An incubator's chamber sits in a heated air jacket. One insulating mat covers each side of that jacket.

- The mat lies flat on a heater foil that reaches 200 °C while the chamber is sterilised. The room is at 22 °C.
- No more than 90 W may pass through it.
- Measured forward from the jacket's rear face, where a rear mat closes the space, the front mat begins at 498.5 mm.
- The mats above and below are 626 mm apart, and no open gap may remain at them.
- The cabinet's side panel is 46 mm from the foil and slides on from behind once the mat is in place.
- No cable or pipe passes through, and the mat carries only its own weight.
- The same piece must fit left and right: 3,000 a year.

Heat sets the one free size here, the thickness. Ceramic fibre board stands the foil's 200 °C and conducts about 0.06 W/m·K. At 40 mm thick, the loss is 0.06 / 0.04 × 0.312 m² × 178 K = 83 W, inside the 90 W allowed. At 30 mm it would be 111 W. The 40 mm also leaves 6 mm to the side panel, so the panel can slide past the mat during assembly.

Height and depth fill the space between the neighbouring mats, 626 × 498.5 mm, because an open joint would let hot air reach the housing.

Nothing passes through, so the mat is a plain block, sawn from board without a tool of its own. With no holes or steps it has no left or right hand, and one part number serves both sides.

The part in build123d (millimetres):

```python
"""Side mat. z = 0 is at the jacket's rear face; z runs forward, y up and x through the thickness."""

from build123d import *

WIDTH = 680
HEIGHT = 850
FOOT_H = 24
THIN, THICK = 1, 1.5  # sheet gauges
TOP = FOOT_H + HEIGHT
FLOOR = FOOT_H + THIN + THICK
ROOM_Z = 499
ROOM_BACK = 499
BREAK = 8
PAN_Y = 235
SENSOR, NOZZLE, PROBE = (40, 756), (3, 760), (0, 634)  # x, z on the rear wall
VENT = (-220, 608)
JACKET_W, JACKET_H, AIR_GAP = 584, 624, 20
MAT = 40
COLLAR_T = 12
FOIL = 1
COLLAR_Y, JACKET_Y = THICK + BREAK + THIN, ROOM_BACK + AIR_GAP + 2 * THIN
JACKET_D = JACKET_Y - COLLAR_Y - COLLAR_T
COLD_SPOT = 60  # diameter of a hole through the jacket's floor and the mat below it; over it the chamber's floor, under a water bowl, is unheated and bare, about 1 K cooler, so that surplus vapour condenses there
BULKHEAD_Y = JACKET_Y + MAT
MATS = {"side": (MAT, JACKET_H + 2 * FOIL, JACKET_D), "flat": (JACKET_W + 2 * (FOIL + MAT), MAT, JACKET_D), "rear": (660, 700, MAT), "door": (537, 680, MAT),
        "bearer": (MAT, 300, ROOM_Z - JACKET_H / 2 - FOIL - MAT - FLOOR)}
DOOR_OUT = -86
DOOR_OPEN = 90
HINGE_X = 342
HINGE_Y = -14.5
DOWN, FRONT = Rot(180, 0, 0), Rot(90, 0, 0)
RIGHT, REAR, LEFT = (Rot(0, 0, angle) * FRONT for angle in (90, 180, 270))
JACKET_AT = Pos(0, JACKET_Y, ROOM_Z) * FRONT
FLAT_MAT_AT = [JACKET_AT * Pos(0, s * (JACKET_H + 2 * FOIL + MAT) / 2) for s in (1, -1)]
COLD_AT = Pos(0, PAN_Y, ROOM_Z - JACKET_H / 2 + THIN)
REAR_MAT_AT = Pos(0, JACKET_Y, ROOM_Z) * REAR
DOOR = Pos(HINGE_X, HINGE_Y) * Rot(0, 0, DOOR_OPEN) * Pos(-HINGE_X, -HINGE_Y)
POD_AT = DOOR * Pos(-WIDTH / 2, DOOR_OUT, TOP) * FRONT
REAR_STUDS = [Pos(x, ROOM_BACK + THIN, ROOM_Z + z) * REAR for x in (-200, 200) for z in (-200, 0, 200)]
GROMMETS = [Pos(x, BULKHEAD_Y, z) * REAR for x, z in ((300, 85), (60, 85), (JACKET_W / 2, 320), (-JACKET_W / 2, 380))]
GROMMETS += [POD_AT * Pos(102, -190) * DOWN]


def wall(spot, y=ROOM_BACK):
    """A place on the line through a fitting of the chamber's rear wall."""
    return Pos(spot[0], y, spot[1]) * FRONT


ON = (Align.CENTER, Align.CENTER, Align.MIN)
CUT = Mode.SUBTRACT


def disc(d, z0, z1, mode=Mode.ADD):
    with Locations((0, 0, z0)):
        Cylinder(d / 2, z1 - z0, align=ON, mode=mode)


def seen_from(origin, places):
    return Locations([origin.inverse() * p for p in places])


def pierce(origin, places, d, reach=5):
    """Holes in the piece that stands at origin."""
    with seen_from(origin, places):
        disc(d, -reach, reach, CUT)


def rear_passages(origin, y, reach=5):
    """Holes for all that runs from the chamber to the bulkhead."""
    pierce(origin, [wall(SENSOR, y)], 36, reach)
    pierce(origin, [wall(spot, y) for spot in (NOZZLE, VENT, PROBE)], 16, reach)


kind = "side"
floor = False

with BuildPart() as part:
    Box(*MATS[kind], align=ON)
    if kind == "rear":
        rear_passages(REAR_MAT_AT, JACKET_Y, 50)
        pierce(REAR_MAT_AT, REAR_STUDS, 14, 70)
        pierce(REAR_MAT_AT, GROMMETS[2:4], 36, 70)
    if floor:
        pierce(FLAT_MAT_AT[1], [COLD_AT], COLD_SPOT, 50)

result = part.part
```
